We need the front wall of a small tracked robot's hull. The hull is a bent 5052 tub, 4 mm thick. Heights are from the ground, widths from the middle plane. Inside, the tub is 292 mm wide, its floor is at 54 and its bends have a 5 mm radius. Its top lips lie from 212 to 216 and leave a 240 mm opening. A foam deck seal runs round the top at 216, across this wall too.

The wall carries:
- a handle with M6 threads at height 154, ±62 and ±112; lifting puts 550 N on it
- a 25 mm round camera at height 190, in the middle
- two deck latches, each pulling up with 1,000 N, with M4 screws at height 166, ±105 and ±119
- a stay bracket inside with M5 threads at height 187, 66 and 88 to the robot's right.

Rain and mud outside. 50 a year.

The wall has to close the tub, carry the seal and hold five fittings. I cut it from 5052 sheet, the tub's own alloy, and weld it in all round, so the joint needs no sealing.

The outline follows the tub's inside, 292 mm wide from 54 up, with 6 mm corners that clear the 5 mm bends. Between the lips a 240 mm wide tongue rises to 216, flush with them, so the deck seal finds one level face.

Thickness is 6 mm. That gives the seal a 6 mm edge to lie on, and the latches' M4 threads one and a half diameters of grip, so they need no nuts inside. Each latch screw carries 500 N.

The handle and stay bracket have their own threads, so they get plain 6.6 and 5.5 mm holes. The camera sits in a 25.3 mm hole with room for sealant. A laser cuts outline and holes in one go; only four threads are left to tap. The wall is powder coated with the welded hull.

CAD program (build123d, mm):

```python
"""Front plate: x is the height above the ground, y runs from the middle plane to the robot's right, z outward from the wall's inner face."""

from collections import namedtuple
from build123d import *

PZ = (0, 0, 1)
NZ = (0, 0, -1)
BOTH = (-1, 1)
PITCH = {3: 0.5, 4: 0.7, 5: 0.8, 6: 1, 8: 1.25, 10: 1.5, 12: 1}  # ISO metric; M12 is the fine thread
CLEARANCE = {3: 3.4, 4: 4.5, 5: 5.5, 6: 6.6, 8: 9}  # ISO 273, medium
SUNK_HEAD = 2.24  # ISO 10642 head, in diameters
Bore = namedtuple("Bore", "kind d at along depth blind pitch", defaults=[None])


def bores(kind, d, points, along, depth, blind=False):
    """Holes from their mouths inward: "clear", "sunk" or "tap" for a screw of size d, "drill" or "ream" of diameter d."""
    return [Bore(kind, d, tuple(p), along, depth, blind) for p in points]


def pitch_of(hole):
    return hole.pitch or PITCH[hole.d]


def downward(kind, d, points, top, depth=None):
    """Holes down from the face at z = top: through to z = 0, or blind if a depth is given."""
    return bores(kind, d, [(x, y, top) for x, y in points], NZ, depth or top, bool(depth))


def mirrored(half):
    """An outline from its half on the +y side."""
    return half + [(p[0], -p[1], *p[2:]) for p in reversed(half) if p[1]]


HULL_HALF = 150
HULL_BOTTOM = 50
HULL_TOP = 216
HULL_T, HULL_R, HULL_OPENING, END_T = 4, 5, 120, 6
FLOOR = HULL_BOTTOM + HULL_T
CAMERA_D = 25
FRONT_CAMERA_Z = 190
HANDLE_Z = 154
HANDLE_SCREWS = (-112, -62, 62, 112)
ARM_Y = 112
STAY_Y = -104
STAY_PIN = (6, 10, 5, 8)
STAY_BRACKET = (12, 44, 24)
STAY_FRONT_Z = 187
STAY_BRACKET_Y = STAY_Y + (STAY_PIN[1] + STAY_BRACKET[1]) / 2
STAY_SCREWS = [(0, s * 11) for s in BOTH]
LATCH_Z = 205
LATCH_SCREWS = [(-39, -7), (-39, 7)]
END_OUTLINE = mirrored([(HULL_TOP, HULL_OPENING), (HULL_TOP - HULL_T, HULL_OPENING), (HULL_TOP - HULL_T, HULL_HALF - HULL_T, HULL_R + 1), (FLOOR, HULL_HALF - HULL_T, HULL_R + 1)])
FRONT_HANDLE_HOLES = bores("clear", 6, [(HANDLE_Z, y, 0) for y in HANDLE_SCREWS], PZ, END_T)
FRONT_STAY_HOLES = downward("clear", 5, [(STAY_FRONT_Z, -STAY_BRACKET_Y - y) for _, y in STAY_SCREWS], END_T)
FRONT_HOLES = (FRONT_HANDLE_HOLES + FRONT_STAY_HOLES + downward("drill", CAMERA_D + 0.3, [(FRONT_CAMERA_Z, 0)], END_T)
               + downward("tap", 4, [(LATCH_Z + x, s * ARM_Y + y) for s in BOTH for x, y in LATCH_SCREWS], END_T))


def outline(points, plane=Plane.XY):
    """A closed outline through corners, rounded where a corner has a radius."""
    flat = [p[:2] for p in points]
    area = sum(a[0] * b[1] - a[1] * b[0] for a, b in zip(flat, flat[1:] + flat[:1]))
    with BuildSketch(plane) as sketch:
        Polygon(*(flat if area > 0 else flat[::-1]), align=None)
        for x, y, radius in (p for p in points if len(p) == 3):
            fillet(sketch.vertices().sort_by_distance((x, y, 0))[0], radius)
    return sketch.sketch


def section(points):
    """Half the section (radius, z) of a round piece."""
    return outline(points, Plane.XZ)


def drill_size(hole):
    """The drill that opens a hole, and how deep its full diameter goes."""
    if hole.kind == "tap":
        return round(hole.d - pitch_of(hole) + 0.01, 1), hole.depth + 2 * pitch_of(hole) * hole.blind
    if hole.kind == "ream":
        return (round(round(hole.d, 1) - 0.15, 2) if hole.d <= 13.1 else round(hole.d) - 0.25), hole.depth + hole.blind
    return (hole.d if hole.kind == "drill" else CLEARANCE[hole.d]), hole.depth


def drill(holes):
    """Cuts holes in the piece being built; blind ones end in the drill's point, reamed seats have a lead-in."""
    cutters = []
    for hole in holes:
        core, deep = drill_size(hole)
        r = (hole.d if hole.kind in ("tap", "ream") else core) / 2
        mouth = SUNK_HEAD * hole.d / 2 if hole.kind == "sunk" else r + (0.3 if hole.kind == "ream" else 0)
        points = [(0, 0), (mouth, 0)] + [(r, mouth - r)] * (mouth > r) + [(r, hole.depth)]
        if hole.blind and deep > hole.depth:
            points += [(core / 2, hole.depth), (core / 2, deep)]
        points.append((0, deep + 0.3 * core * hole.blind))
        cutters.append(Plane(hole.at, z_dir=hole.along) * Solid.revolve(section(points).face(), 360, Axis.Z))
    add(cutters, mode=Mode.SUBTRACT)


with BuildPart() as plate:
    extrude(outline(END_OUTLINE), END_T)
    drill(FRONT_HOLES)

result = plate.part
```
